Each of the three joints in a drone's camera mount turns on one of these; 450 a year. The joint's leads pass through its middle, in a rubber sleeve 5 mm outside.

Distances run forward from the back face of the rear bearing, in mm.

- Bearings 8 x 16 x 5, from 0 to 5 and from 7.5 to 12.5. Their inner rings are 10.6 across.
- Rotor cup: 8 mm hole, inner face at 14, output face at 18. An arm bolts flat onto the output face.
- Behind the rear bearing: a 0.5 shim, then a circlip 8 x 0.8 for a groove 7.6 across and 0.9 wide.
- Encoder magnet ring, 8 bore, from -3 to -1.5. Its sensors start at -3.3.

A spring washer preloads the bearings with 20 N, and a hard landing adds up to 36 N that pulls the cup forward. The motor gives 0.1 N m at most.

The encoder magnet sits right on the shaft, so the steel should not short its field. Stainless 303 is practically non-magnetic, turns well and does not rust. The shaft is turned, and its seats are ground.

The bore is 5 mm for the rubber sleeve, which leaves a 1.5 mm wall under the bearings. The outside is 8 mm for both of them.

A land of 10.4 mm, 1.5 mm long, spaces the front bearing from the cup and touches only its inner ring. Ahead of it, the seat is 8.03 mm, a press fit that carries the torque without a key. The shaft ends 0.2 mm short of the output face, so the arm lies flat.

The circlip groove runs from 0.5 to 1.4 mm behind the rear bearing. Through it, preload and landing pull reach that bearing. The tail ends at -3 mm, flush with the magnet ring and 0.3 mm clear of the sensors.

CAD program (build123d, mm):

```python
"""Gimbal shaft. z runs forward; the back face of the rear bearing lies at z = 7."""

from build123d import *

DRIVE_L = 25
CUP_END_T = 4
DRIVE_BEARING = (8, 16, 5)
DRIVE_BEARING_Z = (7, 14.5)
CLIP_SHIM = 0.5
SPINDLE_BORE, SPINDLE_LAND, SPINDLE_START, SPINDLE_PRESS, CLIP = 5, 10.4, 4, 0.03, (7.6, 0.8)
DRIVE_TUBE_TOP = DRIVE_BEARING_Z[1] + DRIVE_BEARING[2]


def turned(profile, axis=Axis.Z):
    """Revolves a closed profile of (diameter, place along the axis)."""
    with BuildSketch(Plane.XZ) as half:
        Polygon(*[(a, d / 2) if axis == Axis.X else (d / 2, a) for d, a in profile], align=None)
    revolve(half.sketch, axis)


CUP_FLOOR = DRIVE_L - CUP_END_T
CLIP_Z = (DRIVE_BEARING_Z[0] - CLIP_SHIM - CLIP[1] - 0.1, DRIVE_BEARING_Z[0] - CLIP_SHIM)
SPINDLE_BACK = [(DRIVE_BEARING[0] - 0.6, SPINDLE_START), (DRIVE_BEARING[0], SPINDLE_START + 0.3), (DRIVE_BEARING[0], DRIVE_TUBE_TOP), (SPINDLE_LAND, DRIVE_TUBE_TOP)]
SPINDLE_FRONT = [(DRIVE_BEARING[0] - 0.6, DRIVE_L - 0.2), (DRIVE_BEARING[0] + SPINDLE_PRESS, DRIVE_L - 0.8), (DRIVE_BEARING[0] + SPINDLE_PRESS, CUP_FLOOR), (SPINDLE_LAND, CUP_FLOOR)]

groove = [(DRIVE_BEARING[0], CLIP_Z[0]), (CLIP[0], CLIP_Z[0]), (CLIP[0], CLIP_Z[1]), (DRIVE_BEARING[0], CLIP_Z[1])]
with BuildPart() as shaft:
    turned([(SPINDLE_BORE, SPINDLE_START), *SPINDLE_BACK[:2], *groove, *SPINDLE_BACK[2:], *SPINDLE_FRONT[::-1], (SPINDLE_BORE, SPINDLE_FRONT[0][1])])

result = shaft.part
```
